A small servo motor tilts a robot's wrist through a GT3 belt of 3 mm pitch, 15 mm wide. I need its 20-tooth pulley.

The motor's shaft is 14 mm across. Its end has an 8 mm socket, 21 mm deep, and a 3 mm cross hole 14 mm from the end face. Taking that face as zero, the belt runs from 14.5 to 29.5 mm. The large pulley it drives has no flanges, so the belt must be guided here.

The motor gives 1.27 N m, with peaks of 2.54, and reverses constantly at up to about 1,470 rpm. It runs dry, inside a closed housing. The joint to the shaft need never be undone, and must not work loose. 1,500 a year.

Twenty teeth leave only 15.9 mm across the groove bottoms. Over a 14 mm shaft that would be a wall of 0.95 mm, so the pulley goes into the socket instead.

Its shank is 20 mm long and ground 0.016 mm over 8 mm for a press fit. Forcing it in at room temperature could put several kilonewtons through the motor's bearings. So the pulley is deep-frozen in liquid nitrogen, which shrinks the shank by about 0.015 mm, and the shaft's end is warmed to 80 °C, which opens the socket by about 0.005 mm. That leaves some 0.004 mm of play to slide it in, if it is done at once. A 3 mm cross pin backs it, 14 mm deep, where the shank no longer bends. The belt pulls 2.54 N m / 9.55 mm = 266 N at 22 mm from the shaft's end, which bends the 8 mm shank at about 116 MPa before belt pretension. That calls for steel, here 42CrMo4.

The piece is turned in one with two 22 mm flanges, 1.4 mm thick and 17.2 mm apart. A ball mill cuts the grooves between them. A 14 mm collar seats on the shaft's end and carries the toothed part out to the belt.

The model, in FreeCAD:

```python
"""Motor pulley 5. The end face of the motor's shaft lies at z = 62, and the belt beyond it toward +z."""

import math
import FreeCAD as App
import Part
from FreeCAD import Vector

SHANK = 0.016
STUB, SOCKET = 22, 8
CROSS_PIN, SHANK_LENGTH, PIN_DEPTH = 3, 20, 14
MOTOR_PLATE_AT = 40
BELT_PITCH = 3
BELT_CORD = 0.38
GROOVE = 2
GROOVE_DEPTH = 1.2
BELT_SMALL, BELT_WIDTH, BELT_AT = 20, 15, 76  # good for 3.2 N m at the motor
SHAFT_END = MOTOR_PLATE_AT + STUB
EDGE = 0.3


def pulley_size(teeth):
    return round(teeth * BELT_PITCH / math.pi - 2 * BELT_CORD, 1)


def spun(points):
    """A section (radius, height) revolved about z."""
    corners = [Vector(r, 0, z) for r, z in points]
    face = Part.Face(Part.makePolygon(corners + corners[:1]))
    return face.revolve(Vector(0, 0, 0), Vector(0, 0, 1), 360)


def belt_track():
    """Between the flanges of the motor's pulley: diameter, from and to."""
    return pulley_size(BELT_SMALL), BELT_AT - 0.6, BELT_AT + BELT_WIDTH + 1.6


start = SHAFT_END - SHANK_LENGTH
shank = (SOCKET + SHANK) / 2
piece = spun([
    (0, start),
    (shank - EDGE, start),
    (shank, start + EDGE),
    (shank, SHAFT_END),
    (7 - EDGE, SHAFT_END),
    (7, SHAFT_END + EDGE),
    (7, 74),
    (11 - EDGE, 74),
    (11, 74 + EDGE),
    (11, 94 - EDGE),
    (11 - EDGE, 94),
    (0, 94),
])

root, low, high = belt_track()
piece = piece.cut(spun([(root / 2, low), (root / 2 + 2, low), (root / 2 + 2, high), (root / 2, high)]))

groove = Part.makeCylinder(GROOVE / 2, BELT_WIDTH + 2, Vector(root / 2 - GROOVE_DEPTH + GROOVE / 2, 0, BELT_AT - 0.5))
groove = groove.makeFillet(0.95, [e for e in groove.Edges if isinstance(e.Curve, Part.Circle)])
grooves = [groove.rotated(Vector(0, 0, 0), Vector(0, 0, 1), i * 360 / BELT_SMALL) for i in range(BELT_SMALL)]
piece = piece.cut(grooves)

# cross pin
pin_hole = Part.makeCylinder(CROSS_PIN / 2, SOCKET + 2, Vector(-SOCKET / 2 - 1, 0, SHAFT_END - PIN_DEPTH), Vector(1, 0, 0))
piece = piece.cut(pin_hole)

result = piece
Part.show(result)
```
